A drone's removable battery has a tray, and this part closes it for good.

Datum: middle of the tray's front edge, at its rim; y aft, z up.
- Tray: 37.1 × 80.1 mm outside, walls 1.1 mm.
- The pack slides into a tunnel 37.7 mm wide, its roof at z 5.8 and its mouth at y 70.3. The mouth must be covered up to z 7. Behind it there is free room.
- Cell: 34 mm wide, y 16.6 to 78.6, top at z 3.4. Allow 1 mm for swelling. A thermistor on its front, 3.7 mm wide about x 3, reaches y 16.1 and up to z 2.6, and the leads to the charger cross at z −2.2.
- Charger board: top at z −4.8, loose upward. It may be pressed at x ±15.2, y 12.8.
- A charge lamp at x 15.5, y 9.1 must be seen. The chip at x 11.5, y 6 runs warm.
- Users pull the 54 g pack out with two fingers.
- UL 94 V-0. Make 200,000 a year.

Height is the tight dimension: the cell's top is at 3.4 mm and the tunnel's roof at 5.8. A 1.0 mm skin with its outside at 5.6 mm leaves 1.2 mm for swelling and 0.2 mm under the roof. It is moulded in ABS V0, in a grade that must be listed V-0 at 1.0 mm, and welded to the tray, so the user cannot reach the cell. Two flat rims melt unevenly under ultrasound and may come open, so the lid's rim has a pointed ridge to start the melt, 0.3 mm high and 0.6 mm wide at its foot, along both sides and the rear. Spread over the 1 mm rim, the ridge becomes a film of 0.09 mm, which leaves 0.11 mm under the roof.

Two tongues reach 1.1 mm into the tray, 0.9 mm before the ridge melts, and line up the rims from side to side for welding. Lengthwise nothing on the lid does so, and the welding nest must hold both parts by their ends. Two posts, 2.4 mm across, hold the charger board down at the places allowed, with no more play than the weld's film. A wall comes down between charger and cell as far as the rim. An unbroken wall passes the thermistor with only 0.1 mm to spare, which is less than cell and lid can be placed to, and it may scrape the thermistor off or press it into the cell. So the wall has a notch there, 6 mm wide about x 3 and 3.5 mm high from the rim, which leaves 1.15 mm at each side of the thermistor and, with the weld's film, 1.0 mm above it. Four slots vent the chip, and a 1.5 mm hole, which runs into the outermost slot, shows the lamp.

Near the rear a flange rises to z 7 and covers the tunnel's mouth. Behind it, ledges at both sides and one on top give the fingers a hold. The side ledges also reach down over the tray and keep its walls in line.

The part in CadQuery (millimetres):

```python
"""Battery lid. The brief's datum lies at (0, -20.1, 15.2) here; the axes point the same way."""

import math
import cadquery as cq

WALL = 1.2
CORE_DRAFT = 0.7
PLAY = 0.1
SIDE = 20.4
DECK = 22.2
BOARD_T = 0.8
PACK_HALF, PACK_Y, PACK_Z, PACK_SEAM, PACK_WALL, LID_WALL, PACK_CAP = 18.55, (-20.1, 60.0), (6.5, 20.8), 15.2, 1.1, 1.0, (50.4, 51.6)
PACK_LEAD_IN = 1.0
GRIP_Y = (57.0, 59.0)
PARTITION = (-5.3, -4.1)
CHARGER_Y = (-18.9, -5.4)
CHARGER_Z = 9.6
CHARGER_CHIP = (11.5, -14.0)
CHARGE_LAMP = (15.5, -11.0)
THERMISTOR_X, NOTCH_HALF, NOTCH_H = 3.0, 3.0, 3.5
RIDGE = 0.3  # its height, and half its width at the foot


def tan(degrees):
    return math.tan(math.radians(degrees))


def post(at, d, root, tip, draft=CORE_DRAFT):
    """A boss along z: d across at the tip, wider toward the root."""
    height = root - tip
    return cq.Workplane(obj=cq.Solid.makeCone(d / 2, d / 2 + height * tan(draft), height, cq.Vector(at[0], at[1], tip), cq.Vector(0, 0, 1)))


def rib(x0, x1, y0, y1, root, tip, draft=CORE_DRAFT):
    """A rib, pad or pocket: the outline is its tip, and it widens toward its root."""
    wider = 2 * abs(tip - root) * tan(draft)
    return (
        cq.Workplane("XY", origin=((x0 + x1) / 2, (y0 + y1) / 2, root))
        .rect(x1 - x0 + wider, y1 - y0 + wider)
        .workplane(offset=tip - root)
        .rect(x1 - x0, y1 - y0)
        .loft(ruled=True)
    )


def both(shape):
    """The shape on one side, and its mirror image on the other."""
    return shape.union(shape.mirror("YZ"))


def pack_form(rim, floor, wall=0.0):
    """One half of the case, from its rim to its floor, with a nose that leads in; with a wall, the room in it."""
    side, front, rear, lean = PACK_HALF - 0.1, PACK_Y[0] + 0.1, PACK_Y[1] - 0.1, tan(0.6)
    walls = [((side, 0, floor), (1, 0, lean)), ((0, front, floor), (0, -1, lean)), ((0, rear, floor), (0, 1, lean)), ((0, 0, floor), (0, 0, 1))]
    chamfers = [((side - PACK_LEAD_IN, 0, floor), (1, 0, 1)), ((0, front + PACK_LEAD_IN, floor), (0, -1, 1)), ((0, rear - PACK_LEAD_IN, floor), (0, 1, 1)),
                ((side - PACK_LEAD_IN, front, floor), (1, -1, 2 * lean))]
    bottom = rim - 1 if wall else rim
    form = cq.Workplane("XY", origin=(0, 20, bottom)).rect(60, 100).extrude(floor + 1 - bottom)
    for point, normal in walls + chamfers:
        for hand in (1, -1) if normal[0] else (1,):
            n = cq.Vector(hand * normal[0], normal[1], normal[2]).normalized()
            origin = cq.Vector(hand * point[0], point[1], point[2]) - n * wall
            form = form.cut(cq.Workplane(cq.Plane(origin, normal=n)).rect(300, 300).extrude(200))
    return form


def pack_half(rim, floor, wall):
    """With its part of the flange that closes the tunnel, vents for the charger, and its part of the wall between charger and cell."""
    flange = rib(-SIDE + 0.3, SIDE - 0.3, PACK_CAP[0] + 0.1, PACK_CAP[1] - 0.1, rim, DECK, 0.6)
    vents = (
        cq.Workplane("XY", origin=(CHARGER_CHIP[0], CHARGER_CHIP[1] + 0.5, floor - 2))
        .rarray(2.4, 1, 4, 1)
        .rect(1.2, 8)
        .extrude(3)
    )
    partition = rib(-PACK_HALF + 0.9, PACK_HALF - 0.9, PARTITION[0] + 0.05, PARTITION[1] - 0.05, floor - 0.8, rim, 0.6)
    return pack_form(rim, floor).union(flange).cut(pack_form(rim, floor, wall)).cut(vents).union(partition)


def ridge(middle):
    return [(middle - RIDGE - 0.1, PACK_SEAM + 0.1), (middle + RIDGE + 0.1, PACK_SEAM + 0.1), (middle, PACK_SEAM - RIDGE)]


CHARGER_POSTS = [(x, CHARGER_Y[1] - 1.9) for x in (15.2, -15.2)]

roof_z = PACK_Z[1] - LID_WALL
part = pack_half(PACK_SEAM, PACK_Z[1], LID_WALL)

# a notch in the wall between charger and cell, clear of the thermistor
part = part.cut(rib(THERMISTOR_X - NOTCH_HALF, THERMISTOR_X + NOTCH_HALF, PARTITION[0] - 0.5, PARTITION[1] + 0.5, PACK_SEAM - 1, PACK_SEAM + NOTCH_H))

# a pointed ridge under the rim, at both sides and the rear, that starts the weld's melt; drawn as moulded
side_ridge = (
    cq.Workplane("XZ", origin=(0, PACK_Y[1] - 1.5, 0))
    .polyline(ridge(PACK_HALF - LID_WALL / 2))
    .close()
    .extrude(PACK_Y[1] - PACK_Y[0] - 3.5)
)
rear_ridge = cq.Workplane("YZ").polyline(ridge(PACK_Y[1] - LID_WALL / 2)).close().extrude(PACK_HALF - 1.5, both=True)
part = part.union(both(side_ridge)).union(rear_ridge)

# tongues that locate it in the tray, and posts that hold the board down
part = part.union(both(rib(PACK_HALF - 2.2, PACK_HALF - PACK_WALL - PLAY, -16, -10, roof_z + 0.2, PACK_SEAM - 1.2, 0.6)))
part = part.union(both(rib(PACK_HALF - 1.5, PACK_HALF - 0.7, -16, -10, roof_z + 0.2, PACK_SEAM, 0.6)))
for at in CHARGER_POSTS:
    part = part.union(post(at, 2.4, roof_z + 0.2, CHARGER_Z + BOARD_T))
part = part.cut(cq.Workplane("XY", origin=(*CHARGE_LAMP, roof_z - 1)).circle(1.5 / 2).extrude(LID_WALL + 2))

# finger ledges at the sides, which also straddle the tray, and one on top
part = part.union(both(rib(PACK_HALF - 0.6, PACK_HALF + 1.3, *GRIP_Y, PACK_SEAM, roof_z - 1)))
part = part.union(both(rib(PACK_HALF + 0.1, PACK_HALF + 1.3, *GRIP_Y, PACK_SEAM, PACK_SEAM - 3)))
part = part.union(rib(-10, 10, GRIP_Y[0], GRIP_Y[0] + WALL, PACK_Z[1] - 0.2, DECK))

result = part
```
